A toy robot's left arm is two shells; design the one next to the torso. Datum: shoulder axis in the plane where the shells meet. Sizes in mm.

- Styling: shoulder drum 21.4 across, forearm 23 across on an axis 14.4 below, elbow neck 8.
- Torso bearing: bore 9.25, from 9.8 to 15.6 inward.
- Lever: its face at 15.8 inward has twelve 45 degree dogs, 1.1 wide and 0.45 high, one of them at the top, at radius 2.9 to 4.2. It is 2.8 thick, bored 5.2, and backed by a spring 6 long under a 2.3 × 8 washer-head screw. With the lever upright, the forearm points 8.5 degrees up.
- Outer shell: a 5.7 dowel enters 12 deep on the shoulder axis; a 2.3 screw goes through to it 25.5 ahead, 14.4 down.
- Hand: 19.2 across, with a flange 20.6 across, 1.4 thick, 29.8 ahead, keyed by a notch 2.1 wide at each side.

The hand is pulled with 90 N, 37.6 ahead, straight away from the shoulder axis. 200,000 a year.

This shell carries the whole arm, so the shoulder's journal is moulded in one with it, in ABS with 1.6 mm walls.

The journal is 9 mm across and runs out to 15.8 mm. Its end has twelve notches for the lever's dogs, turned 8.5 degrees so that the forearm rests raised. A 5 mm spigot goes on for 8.8 mm, the lever's thickness plus the spring's length. The lever slides on it, and the screw bites into its end.

Inside the drum the journal continues, braced by four ribs, and its 5.8 mm bore takes the dowel. The roots are rounded by 0.5 mm. A rib across the elbow backs the neck, and half a groove in the cuff holds the hand's flange.

The neck is the weak place. The pull away from the shoulder passes 7 mm from its middle, and the two shells' halves, together an 8 mm round, see 90 × 7 / 50.3 + 90 / 50.3 = 14 MPa. That is met.

Sideways, 90 N acts 32 mm from it, and even a solid 8 mm round would see 90 × 32 / 50.3 = 57 MPa, where ABS yields at about 42. That pull is not met at this neck size. The journal fails it too: 40 mm from the hand, it would see 90 × 40 / 71 = 51 MPa even with the dowel's help. An arm that must bear 90 N sideways needs a 10 mm neck with its halves cemented, at 90 × 32 / 98 = 29 MPa, and an 11 mm journal, at 90 × 40 / 121 = 30 MPa. The torso's bearing must then be bored 11.25, and the lever's face and the recess it turns in made 2 mm wider, so that the lever still keeps the arm in.

The model, in CadQuery:

```python
"""Left inner arm."""

import math
import cadquery as cq

X = cq.Vector(1, 0, 0)
Y = cq.Vector(0, 1, 0)
WALL, THIN, RIB = 2.0, 1.6, 1.2  # walls of the body, of the smaller shells, and ribs
DRAFT = 0.6
BITE = 0.8  # how far inside the skin a rib or boss ends
CORNER_R, ROOT_R = 0.75, 0.5  # the rounds inside a corner between walls, and at the root of a flange, rib or boss
SCREW_SHORT = 8
PILOT_D, CLEAR_D, WELL_D, TUBE_D = 1.8, 2.5, 4.8, 7.6
ARM_X = 43
DRUM_R, DRUM_IN, DRUM_OUT = 10.7, 9.5, 9.2
FOREARM_DROP, ARM_LIFT, NECK_D, ARM_SCREW_Y = 14.4, 8.5, 8, -25.5
FOREARM = [(0, 3.6), (4, 5), (7.2, 10), (10.1, 18.5), (11.5, 27.3), (11.5, 32)]  # radius, distance ahead
CUFF_R, CUFF_END = 11, 36.4
HAND_R = 9.6
HAND_FLANGE_R = 10.3
HAND_FLANGE_T = 1.4
HAND_ROOT = 29.8
HAND_KEY_W, ELBOW_RIB_Y = 2, -10
JOURNAL_D = 9
JOURNAL_X = 27.2
SPIGOT_D = 5
LEVER_FLOOR = 2.8
JOURNAL_BORE = JOURNAL_D - 2 * THIN
DRUM_RIB_ANGLES = (75, 165)
RATCHET_DOGS, RATCHET_R, RATCHET_W, RATCHET_H, RATCHET_FLANK = 12, (2.9, 4.2), 1.1, 0.45, 45
ARM_SPRING_L = 6
SPIGOT_END = JOURNAL_X - LEVER_FLOOR - ARM_SPRING_L

# sketch planes for turned bodies: x is the radius, y runs along the axis
DRUM_PLANE = cq.Plane(origin=(0, 0, 0), xDir=(0, 1, 0), normal=(0, 0, -1))
FOREARM_PLANE = cq.Plane(origin=(0, 0, -FOREARM_DROP), xDir=(1, 0, 0), normal=(0, 0, -1))


def tan(angle):
    return math.tan(math.radians(angle))


def peg(foot, way, d, length, draft=DRAFT):
    """A round boss, pin or hole, d across at its foot, that narrows along its way."""
    if draft:
        return cq.Solid.makeCone(d / 2, d / 2 - length * tan(draft), length, cq.Vector(foot), way)
    return cq.Solid.makeCylinder(d / 2, length, cq.Vector(foot), way)


def socket(foot, way, d, length, draft=DRAFT):
    """The same, widening along its way."""
    return peg(foot, way, d, length, -draft)


def pilot(mouth, way, depth):
    """The cored hole that a tapping screw cuts its thread in."""
    return peg(mouth, way, PILOT_D + 0.1, depth)


def arm_form(inset):
    """Shoulder drum, elbow and forearm of the left arm, so far inside their skin."""
    r, shoulder = DRUM_R - inset, FOREARM[-1]
    curve = [
        (max(a - inset * (1 + 1.5 / b), 0), b + inset * max(1 - (b - FOREARM[0][1]) / 4, 0))
        for a, b in (FOREARM[:-1] if inset else FOREARM)
    ]
    if inset:
        cuff = [(0, curve[-1][1])]
    else:
        cuff = [(CUFF_R + 0.1, shoulder[1] + 0.3), (CUFF_R, CUFF_END - 0.8), (CUFF_R - 0.6, CUFF_END), (0, CUFF_END)]
    drum = (
        cq.Workplane(DRUM_PLANE)
        .polyline([(0, inset - DRUM_IN), (r - 0.35, inset - DRUM_IN), (r, 0), (r - 0.35, DRUM_OUT - inset), (0, DRUM_OUT - inset)])
        .close()
        .revolve(360, (0, 0, 0), (0, 1, 0))
        .faces("<X").edges().fillet(2.2 - inset)
        .faces(">X").edges().fillet(4 - inset)
    )
    forearm = (
        cq.Workplane(FOREARM_PLANE)
        .spline(curve, tangents=[(1, 0), (0.05 if inset else -0.04, 1)], scale=False)
        .polyline(cuff, includeCurrent=True)
        .close()
        .revolve(360, (0, 0, 0), (0, 1, 0))
    )
    arm = drum.union(forearm)
    if not inset:
        arm = arm.union(peg((0, -3, -5), cq.Vector(0, -5, -9).normalized(), NECK_D, 10, 0))
    return arm


def cuff_room():
    """The groove for the hand's flange, with a key at each side, and the cuff's bore."""
    groove, bore, end = HAND_FLANGE_R + 0.1, HAND_R + 0.1, HAND_ROOT + HAND_FLANGE_T
    room = (
        cq.Workplane(FOREARM_PLANE)
        .polyline([
            (0, HAND_ROOT - 3), (bore - 0.6, HAND_ROOT - 3), (bore - 0.6, HAND_ROOT - 0.2), (groove, HAND_ROOT - 0.05),
            (groove, end + 0.05), (bore, end + 0.15), (bore, CUFF_END + 1), (0, CUFF_END + 1),
        ])
        .close()
        .revolve(360, (0, 0, 0), (0, 1, 0))
    )
    for x in (bore + 0.1, -bore - 2.1):
        key = cq.Workplane(origin=(x, -end - 1, -FOREARM_DROP - HAND_KEY_W / 2)).box(
            2, HAND_FLANGE_T + 2, HAND_KEY_W, centered=False
        )
        room = room.cut(key)
    return room


def ratchet_dogs(x, by):
    """The shoulder's ratchet, facing outward at x: it holds 28 mN m, and clicks on when a child forces the arm."""
    root = RATCHET_W / 2 + by
    top = root - (RATCHET_H + by) * tan(RATCHET_FLANK)
    start, end = RATCHET_R[0] - 3 * by, RATCHET_R[1] + 10 * by
    dog = (
        cq.Workplane("ZX", origin=(x, start, 0))
        .polyline([(-root, 0), (root, 0), (top, RATCHET_H + by), (-top, RATCHET_H + by)])
        .close()
        .extrude(end - start)
    )
    return [dog.rotate((0, 0, 0), (1, 0, 0), 360 * k / RATCHET_DOGS) for k in range(RATCHET_DOGS)]


screw = cq.Vector(0, ARM_SCREW_Y, -FOREARM_DROP)

# a rib across the elbow backs the front of the neck, which a pull on the hand opens
elbow = (
    cq.Workplane("YZ", origin=(-DRUM_IN, 0, 0))
    .moveTo(ELBOW_RIB_Y, -FOREARM_DROP - DRUM_R / 4)
    .rect(RIB, 2 * FOREARM_DROP - DRUM_R / 2)
    .extrude(DRUM_IN, taper=DRAFT)
)
# the journal runs on inside the drum, braced by four ribs
bosses = elbow.union(socket(screw, -X, TUBE_D, 12)).union(socket((-WALL, 0, 0), -X, JOURNAL_D - 0.2, DRUM_IN))
for turn in DRUM_RIB_ANGLES:
    rib = (
        cq.Workplane("YZ", origin=(-DRUM_IN, 0, 0))
        .rect(2 * DRUM_R, 1.4)
        .extrude(DRUM_IN - WALL, taper=DRAFT)
        .rotate((0, 0, 0), (1, 0, 0), turn)
    )
    bosses = bosses.union(rib)
bosses = bosses.intersect(
    arm_form(BITE).union(peg((0, 1 - FOREARM[-2][1], -FOREARM_DROP), -Y, 2 * HAND_FLANGE_R, HAND_ROOT, 0))
)

outer_half = cq.Workplane("YZ").rect(200, 200).extrude(50)
shell = arm_form(0).cut(arm_form(THIN)).cut(cuff_room()).cut(outer_half).union(bosses)

# the roots of the elbow's rib and of the journal inside the drum are rounded
elbow_roots = shell.edges(
    cq.selectors.BoxSelector(
        (-7, ELBOW_RIB_Y - RIB, -FOREARM_DROP - 6.2), (1, ELBOW_RIB_Y + RIB, -FOREARM_DROP + 6.2), boundingbox=True
    )
).filter(lambda e: e.Center().x < -0.1)
journal_roots = shell.edges("%CIRCLE").filter(
    lambda e: abs(e.radius() - JOURNAL_D / 2) < 0.1 and abs(e.startPoint().x - (THIN - DRUM_IN)) < 0.01
)
shell = shell.newObject(elbow_roots.vals() + journal_roots.vals()).fillet(ROOT_R)
shell = shell.cut(socket(screw - X * WALL, -X, WELL_D - 0.2, 12)).cut(peg(screw, -X, CLEAR_D, WALL, 0))

# the journal with the ratchet's notches, and the spigot that the lever slides on
end = JOURNAL_X - ARM_X
shell = shell.union(peg((1 - DRUM_IN, 0, 0), -X, JOURNAL_D + 0.05, 1 - DRUM_IN - end))
shell = (
    shell.edges("%CIRCLE")
    .filter(lambda e: abs(e.startPoint().x + DRUM_IN) < 0.01 and e.radius() < JOURNAL_D / 2 + 0.1)
    .fillet(ROOT_R)
)
for notch in ratchet_dogs(end, 0.04):
    shell = shell.cut(notch.rotate((0, 0, 0), (1, 0, 0), ARM_LIFT))
shell = shell.union(peg((end, 0, 0), -X, SPIGOT_D, JOURNAL_X - SPIGOT_END))
bore = cq.Workplane(obj=peg((-1, 0, 0), -X, JOURNAL_BORE, DRUM_IN + 2.6)).faces("<X").edges().fillet(CORNER_R)
shell = shell.cut(bore).cut(pilot((SPIGOT_END - ARM_X, 0, 0), X, SCREW_SHORT + 1.5))

result = shell
```
